This housing holds a robot's elbow drive and ties it to the upper arm. Datum: the drive's output plane and axis; x points to the upper arm.

The drive is 135 across up to height 98, where twelve M6 screws on a 120 circle pull the housing down onto it. Above that the motor is 106 across, up to 199. Its 3.8 mm leads run down 72 behind the axis, and the 3 mm leads of brake and encoder 65 to either side. A 5 mm pin on the screws' circle, 120° from x toward y, stands 6 above height 98 and clocks the housing. The next link turns 1 mm below your lower edge and is 146 across. Its skirt, 134 across, turns inside your mouth up to height 16.

The upper arm's collar is 148 across and meets you at x = 98, height 128. It has a 52 spigot, eight M8 screws on an 85 circle and a 6 mm dowel 38 above the spigot's axis. Cables pass through it. A cap closes the top from height 215 in front, falling 22° to the rear. It is screwed to four M4 pillars that you carry, at x = 32 and -66, 55 to each side.

Peak torque is 800 Nm. Indoors, 200 a year.

It is a hollow barrel with a hollow branch. At 200 a year a die doesn't pay, and milling it from solid wastes most of the block, so it is sand cast in A356 round one core. Bores, faces and threads are then machined.

The barrel is 160 across with 5 mm walls. A round one would leave the motor leads about 1 mm, so it is drawn out 34 to the rear. At the mouth it narrows to 146, level with the next link.

The drive slides into a 135 bore up to a 9 mm shelf at height 98, which the M6 screws clamp. The shelf's 107 hole clears the motor, and notches in it let the leads pass as the housing goes on.

From height 82 to 98 a separate 6 mm band round the bore would be 147 across outside, and the barrel is 150 across inside, so at both sides the core would need a fin of sand 1.5 thick and 16 high, which breaks off. So band and barrel are one wherever the gap between them would be narrower than 6, from 25 behind the axis forward to the branch. The wall is 12.5 thick there, as it is from height 40 to 50, and the filling weighs under 30 g.

The branch wall is 6, so 800 Nm stresses it by about 800,000 / (π x 71² x 6) = 8 MPa. Its end is 15 thick, for the M8 threads.

The part in FreeCAD (millimetres):

```python
"""Elbow housing."""

import FreeCAD as App
import Part
from FreeCAD import Vector
from math import cos, radians, sin, tan

SEAM_SLOPE, SEAM_KINK, STEP_RISE = 22, 0.37, 5
LEAD_IN = 0.5
CAST_STOCK = 2.5
SAND_MIN = 6  # a thinner fin of a sand core breaks off
RUN_GAP = 1
SLIDE = 0.03
LEAD_WINDOW = 12

r, mouth_r, bulge, step, branch_z, rim = 80, 73, 34, 45, 128, 215
wall, end_wall, shelf_t = 5, 15, 9
pillar_r, pillar_angle, pillar_m = 64, 60, 4
pilot_d, out_pcd, out_m, out_n, disc = 52, 85, 8, 8, 16
pin_d, pin_r, pin_l = 6, 38, 16
roller_w, gear_d, ring_pcd, ring_m, ring_n = 18, 135, 120, 6, 12
stack_pin_angle, stack_pin_d = 120, 5
cup_l, spline_w = 34, 17
case_d, flange_t, core_d = 106, 6, 3.8

# heights of the joint's stack above the output face
z_roller = disc + RUN_GAP
z_case = z_roller + roller_w
z_hub = z_case + 1
z_spline = z_hub + cup_l
z_plate = z_spline + spline_w
z_motor = z_plate + 5
z_shelf = z_motor + flange_t
z_heads = z_shelf + shelf_t
kink = SEAM_KINK * r

reach, root_r, end_r, blend = 98, 75, 73, 8
inner = reach - end_wall

PITCH = {8: 1.25}
CORE = {8: 6.8}
CLEAR = {6: 6.6}
UP, DOWN = Vector(0, 0, 1), Vector(0, 0, -1)
BRANCH = App.Placement(Vector(0, 0, branch_z), App.Rotation(Vector(0, 1, 0), 90))


def revolved(profile, at=App.Placement()):
    """The solid that an (r, z) outline sweeps about the z axis of a placement."""
    points = [Vector(x, 0, z) for x, z in profile]
    solid = Part.Face(Part.makePolygon(points + points[:1])).revolve(Vector(0, 0, 0), UP, 360)
    solid.Placement = at
    return solid


def bore(at, along, side, tip=0):
    """The room that a hole takes, from its (r, depth) side and the height of its drill point."""
    profile = [(0, -0.01), (side[0][0], -0.01), *side, (0, side[-1][1] + tip)]
    return revolved(profile, App.Placement(at, App.Rotation(UP, along)))


def tapped(at, along, m, thread, through=False):
    """A tapped hole; a blind one is drilled three pitches deeper than its thread."""
    if through:
        return bore(at, along, [(m / 2, thread)])
    core, depth = CORE[m] / 2, thread + 3 * PITCH[m]
    return bore(at, along, [(m / 2, thread), (core, thread), (core, depth)], core * tan(radians(31)))


def reamed(at, along, d, depth, through=False):
    """A dowel's hole; a blind one is drilled 1 deeper than the dowel goes."""
    if through:
        return bore(at, along, [(d / 2, depth)])
    return bore(at, along, [(d / 2, depth + 1)], d / 2 * tan(radians(31)))


def circle_of(pcd, count, start=None):
    """A bolt circle; its holes straddle the x axis unless a start angle is given."""
    angles = [radians((180 / count if start is None else start) + 360 * k / count) for k in range(count)]
    return [(pcd / 2 * cos(a), pcd / 2 * sin(a)) for a in angles]


def oval(inset, z, height):
    """A prism on the section of a housing: round in front, drawn out at the rear for the cables."""
    a = r - inset
    wire = Part.Wire([
        Part.Arc(Vector(0, -a, z), Vector(a, 0, z), Vector(0, a, z)).toShape(),
        Part.LineSegment(Vector(0, a, z), Vector(-bulge, a, z)).toShape(),
        Part.Arc(Vector(-bulge, a, z), Vector(-bulge - a, 0, z), Vector(-bulge, -a, z)).toShape(),
        Part.LineSegment(Vector(-bulge, -a, z), Vector(0, -a, z)).toShape(),
    ])
    return Part.Face(wire).extrude(Vector(0, 0, height))


def seam_z(x):
    return rim - max(kink - x, 0) * tan(radians(SEAM_SLOPE))


def beyond_seam(size=200):
    """All that lies above the seam between housing and cap."""
    outline = [(x, seam_z(x)) for x in (-size, kink, size)] + [(size, rim + size), (-size, rim + size)]
    points = [Vector(x, -size, z) for x, z in outline]
    return Part.Face(Part.makePolygon(points + points[:1])).extrude(Vector(0, 2 * size, 0))


def branch_r(x):
    return root_r + (end_r - root_r) * x / reach


def housing_skin():
    """Barrel and branch, blended."""
    far, mouth = r + bulge + 1, RUN_GAP
    barrel = oval(0, mouth, rim - mouth).common(
        revolved([(0, mouth), (mouth_r, mouth), (r, step - STEP_RISE), (far, step), (far, rim), (0, rim)]))
    branch = revolved([(0, 1), (branch_r(1), 1), (branch_r(reach), reach), (0, reach)], BRANCH)
    skin = barrel.fuse(branch).removeSplitter()
    edges = [e for e in skin.Edges if isinstance(e.Curve, Part.BSplineCurve) and e.CenterOfMass.x > 0]
    return skin.makeFillet(blend, edges)


def housing_room():
    """The cored inside: oval room, branch and bore, less the shelf that the drive is screwed to."""
    floor, seat, top = step + wall, gear_d / 2, rim + 10
    band_r, band_z = gear_d / 2 + wall + 1, z_plate - 5
    room = oval(wall, floor, top - floor).fuse(
        revolved([(0, 1), (branch_r(1) - wall - 1, 1), (branch_r(inner) - wall - 1, inner), (0, inner)], BRANCH))
    room = room.cut(Part.makeCylinder(2 * r, shelf_t, Vector(0, 0, z_shelf))).removeSplitter()

    # window in the shelf, between the rear pillars
    width, height = 2 * pillar_places()[1][1] - 4 * pillar_m, z_heads - floor
    window = oval(wall, floor, height).common(Part.makeBox(4 * r, width, height, Vector(-4 * r, -width / 2, floor)))
    window = window.cut(Part.makeCylinder(band_r, height, Vector(0, 0, floor)))
    room = room.fuse(window).removeSplitter()

    room = room.cut(Part.makeCylinder(band_r, z_shelf - band_z, Vector(0, 0, band_z)))
    fill = (band_r ** 2 - (r - wall - SAND_MIN) ** 2) ** 0.5  # so far behind the axis the gap is wide enough
    # in front of that, the band round the bore and the barrel are one
    front = oval(wall - 1, band_z, z_shelf - band_z).common(
        Part.makeBox(2 * r, 2 * r, z_shelf - band_z, Vector(-fill, -r, band_z)))
    room = room.cut(front).removeSplitter()

    notch_l, notch_w = gear_d / 2 - CAST_STOCK - 0.5, 3 * core_pitch() + 2
    notch_z, notch_h = z_shelf - CAST_STOCK - 1, shelf_t + 2 * CAST_STOCK + 2
    # the motor's lead passes this notch as the housing is lowered over the drive
    motor_notch = Part.makeBox(notch_l, notch_w, notch_h, Vector(-notch_l, -notch_w / 2, notch_z))
    # and the leads of brake and encoder pass these
    lead_notches = Part.makeBox(LEAD_WINDOW, 2 * notch_l, notch_h, Vector(-LEAD_WINDOW / 2, -notch_l, notch_z))
    drive = revolved([(0, -10), (seat, -10), (seat, z_shelf), (shelf_bore() / 2, z_shelf),
                      (shelf_bore() / 2, z_heads + 5), (0, z_heads + 5)])
    room = room.fuse(motor_notch).fuse(lead_notches).fuse(drive).removeSplitter()
    return max(room.Solids, key=lambda solid: solid.Volume)


def shelf_bore():
    return case_d + 1


def core_pitch():
    return core_d + 1.5


def pillar_places():
    front, side = circle_of(2 * pillar_r, 1, pillar_angle)[0]
    return [(x, y) for x in (front, -front - bulge) for y in (-side, side)]


def housing_holes():
    holes = ring_holes(z_heads, shelf_t)
    holes += [tapped(Vector(x, y, z_heads), DOWN, pillar_m, shelf_t, True) for x, y in pillar_places()]
    return holes + face_holes(end_wall + 3 * PITCH[out_m])


def face_holes(thread):
    """The bolt circle in the face of a link, and the dowel that clocks a collar or gives an axis its zero."""
    inward = Vector(-1, 0, 0)
    holes = [tapped(Vector(reach, y, branch_z + x), inward, out_m, thread) for x, y in circle_of(out_pcd, out_n)]
    return holes + [reamed(Vector(reach, 0, branch_z + pin_r), inward, pin_d, pin_l / 2)]


def ring_holes(top, depth):
    holes = [bore(Vector(x, y, top), DOWN, [(CLEAR[ring_m] / 2, depth)]) for x, y in circle_of(ring_pcd, ring_n)]
    x, y = circle_of(ring_pcd, 1, stack_pin_angle)[0]
    return holes + [reamed(Vector(x, y, top), DOWN, stack_pin_d + SLIDE, depth, True)]


pilot = pilot_d / 2
piece = housing_skin()
piece = piece.cut(beyond_seam())
piece = piece.cut(housing_room())
piece = piece.cut(revolved([(0, RUN_GAP - 1), (gear_d / 2 + 2, RUN_GAP - 1), (gear_d / 2 - 1, RUN_GAP + 2), (0, RUN_GAP + 2)]))  # lead-in
piece = piece.cut(revolved([(0, inner - 2), (pilot - CAST_STOCK, inner - 2), (pilot - CAST_STOCK, inner - 0.5), (pilot, inner - 0.5),
                            (pilot, reach - LEAD_IN), (pilot + LEAD_IN + 1, reach + 1), (0, reach + 1)], BRANCH))
piece = piece.cut(housing_holes())

result = piece.removeSplitter()
Part.show(result)
```
